This is the set of coils for a radial magnetic bearing in a vacuum pump, one set per pump. The core has eight poles, 9 mm wide and 25 mm long, at 22.5° and every 45° from there. They reach from the yoke at radius 32 in to radius 20.1, where the shaft turns; that bore must stay open.

Every pole needs at least 220 ampere-turns at the controller's peak of 2.3 A. The poles work in neighbouring pairs.

Take the core's lower face as z = 0 and its upper as z = 25. Other windings leave you free room from z = -8 to z = 32.8. Leads go off downward at 225°, from about radius 30. The set is later potted in epoxy together with the core. It works in vacuum under nitrogen, in a housing at up to 80 °C.

At 2.3 A, 100 turns give 230 ampere-turns. Each pole therefore carries a coil of 100 turns of 0.45 mm enamelled copper, wound round the pole and impregnated.

With the film under it, the coil is 3.7 mm thick and 9.5 mm long along the pole. The copper takes 15.9 of those 35 mm², or 45%, which is realistic for winding in place. On bare steel the punched edges of the pole could cut the enamel and short the coil to the core, so each pole is first wrapped in 0.25 mm of polyimide film. The wire is about 0.51 mm thick over its enamel; at 18 turns to a layer it takes six layers, or 3.1 mm, so film and wire fit within the 3.7 mm. The coil's opening is 9.5 by 25.5 mm, which leaves the film its 0.25 mm on all four sides of the pole. The coil runs from radius 21 to 30.5. At radius 21 neighbours come closest, and 0.9 mm remains between them. At the outer end the corners reach radius 31.6, just inside the yoke.

The coils are joined in pairs. Their ends are laced into a flat ring on each side, 3 mm thick between radii 22 and 30, which keeps joints and tails out of the shaft's bore until the resin sets. With these rings the set reaches 5.7 mm past each face of the core, inside the room of 8 and 7.8 mm.

CAD program (FreeCAD, mm):

```python
"""Upper winding."""

import FreeCAD as App
import Part
from FreeCAD import Vector

UPPER_L = 28  # length of the target, the steel ring on the shaft that the poles pull on
OVERHANG = 1.5  # of that ring beyond each face of the core
POLE_W = 9
COIL_R = 30.5
POWER_COIL = (3.7, 9.5)  # build with the film, length
FILM_T = 0.25  # polyimide film round each pole, under the wire; its room is left open
LACING_R = 30
LACING_H = 3


def ring(inner, outer, height, z):
    base = Vector(0, 0, z)
    return Part.makeCylinder(outer, height, base).cut(Part.makeCylinder(inner, height, base))


target = UPPER_L
build, coil_length = POWER_COIL

length = target - 2 * OVERHANG
width = POLE_W + 2 * build
coil = Part.makeBox(width, coil_length, length + 2 * build, Vector(-width / 2, -COIL_R, -build))
corners = [e for e in coil.Edges if e.BoundBox.YLength > coil_length / 2]
coil = coil.makeFillet(build, corners)
inner_width = POLE_W + 2 * FILM_T
coil = coil.cut(Part.makeBox(inner_width, coil_length + 2, length + 2 * FILM_T, Vector(-inner_width / 2, -COIL_R - 1, -FILM_T)))

coils = [coil.rotated(Vector(0, 0, 0), Vector(0, 0, 1), 22.5 + 45 * i) for i in range(8)]
lacings = [
    ring(COIL_R - coil_length + 1, LACING_R, LACING_H, z)
    for z in (1 - build - LACING_H, length + build - 1)
]
winding = lacings[0].multiFuse(lacings[1:] + coils).removeSplitter()

result = winding
Part.show(result)
```
